A floating piston in a pneumatic cylinder slides up to 44 mm along a hard-anodised aluminium stem, cut to 34.88 mm before coating, and needs a bearing inside it. The seat is a 39 mm bore, entered through a 40 mm mouth. Measured from the piston's nose, a groove for a stem seal takes the room from 4 to 10.5 mm, and a shoulder with a 36 mm hole closes the seat at 45.5 mm. The bearing keeps the piston from tilting under slight side loads and mustn't creep out into the seal. Air there reaches 8.6 bar and 70 °C. Plan for 400 a year.

To stop tilting, the bearing should be as long as the seat allows. It fills the whole 35 mm between seal groove and shoulder, about one stem diameter.

It is a plain sleeve turned from acetal rod, which runs on the hard coat with little grease. The outside is 39.1 mm, a press fit of 0.1 mm. The shoulder stops it at one end, and its other end completes the wall of the seal groove, so the seal shuts it in.

The bore is 35.23 mm, 0.35 mm over the uncoated stem; about 0.2 mm of play remains after pressing in and coating. That leaves a wall of 1.9 mm, thick enough to turn cleanly. The end that enters first is tapered over its last 1 mm.

CAD program (CadQuery, mm):

```python
"""Stem bushing; x = 0 is its end at the seal groove, 10.5 mm behind the piston's nose."""

import cadquery as cq

BUSH_PLAY, BUSH_GRIP = 0.35, 0.1  # pressing in and the coats close a bushing's play to about 0.2
STEM_D = 35
STEM_FIT = STEM_D - 0.12  # the stem also fits a 35 mm bore in the rod ahead; the two hard coats take 0.06 of that play
STEM_SEAT = 39
STEM_BUSH = dict(bore=STEM_FIT + BUSH_PLAY, outside=STEM_SEAT + BUSH_GRIP, length=35)


def section(profile):
    """Half the section of a round piece, to be revolved about x."""
    return cq.Workplane("XY").polyline([(x, d / 2) for x, d in profile]).close()


def bush_profile(bore, outside, length, flange=None, flange_t=0):
    """The outside and the inside of a bushing; its sleeve runs from x = 0."""
    start = [(-flange_t, flange), (0, flange)] if flange else []
    return (start + [(0, outside), (length - 1, outside), (length, outside - 0.6)],
            [(-flange_t, bore), (length - 0.3, bore), (length, bore + 0.6)])


sizes = STEM_BUSH

outside, inside = bush_profile(**sizes)
bush = section(outside + inside[::-1]).revolve(360, (0, 0, 0), (1, 0, 0))

result = bush
```
